Magnetic flux has to pass from the outer shell of a solenoid to the iron base of its pressure tube. This piece bridges the two under the coil.

Datum: the base's top face, on the axis.

- The base's top is a flat ring, 16 to 24 mm in diameter. A tube 16 mm in diameter rises from it, with a small weld bead at its foot.
- The shell is a steel cup, 31.2 mm outside and 29.2 mm inside. It stands on this piece, and so does the coil's bobbin.
- The shell's wall has about 90 mm² of iron; no section here should be smaller.
- A plastic lug with the coil's pins hangs down 16.1 mm from the axis.
- The aluminium block's top is 0.15 mm below the datum.
- A nut clamps the pile with about 830 N.
- Outside the gas, indoors. 1,500 a year.

A plain ring does the job. Soft free-cutting steel conducts flux well and turns quickly; zinc plating protects it in room air.

The outside is 31.2 mm, so it carries the whole edge of the shell and still clears the pin lug by 0.5 mm. At 2.5 mm thick, the flux crosses π × 24 × 2.5 = 188 mm² where it reaches the base's edge, twice the shell's section.

The bore is 16.2 mm, 0.1 mm clear of the tube all round. Without a chamfer its edge would ride on the weld bead and tilt the pile, so the bore has 0.7 mm chamfers. They are on both sides, and the washer can't be fitted wrong way up.

The part in build123d (millimetres):

```python
"""Flux washer. The nut clamps it between yoke and tube base; its chamfer clears the tube's weld."""

from build123d import *

UP = (Align.CENTER, Align.CENTER, Align.MIN)
TUBE_D = 16
YOKE_D = 31.2
WASHER_T = 2.5
WASHER_CHAMFER = 0.7


def ring(outside, inside, height):
    with BuildPart() as part:
        Cylinder(outside / 2, height, align=UP)
        Hole(inside / 2)
    return part.part


with BuildPart() as part:
    add(ring(YOKE_D, TUBE_D + 0.2, WASHER_T))
    chamfer(part.edges().filter_by(GeomType.CIRCLE).sort_by(SortBy.RADIUS)[:2], WASHER_CHAMFER)

result = part.part
```
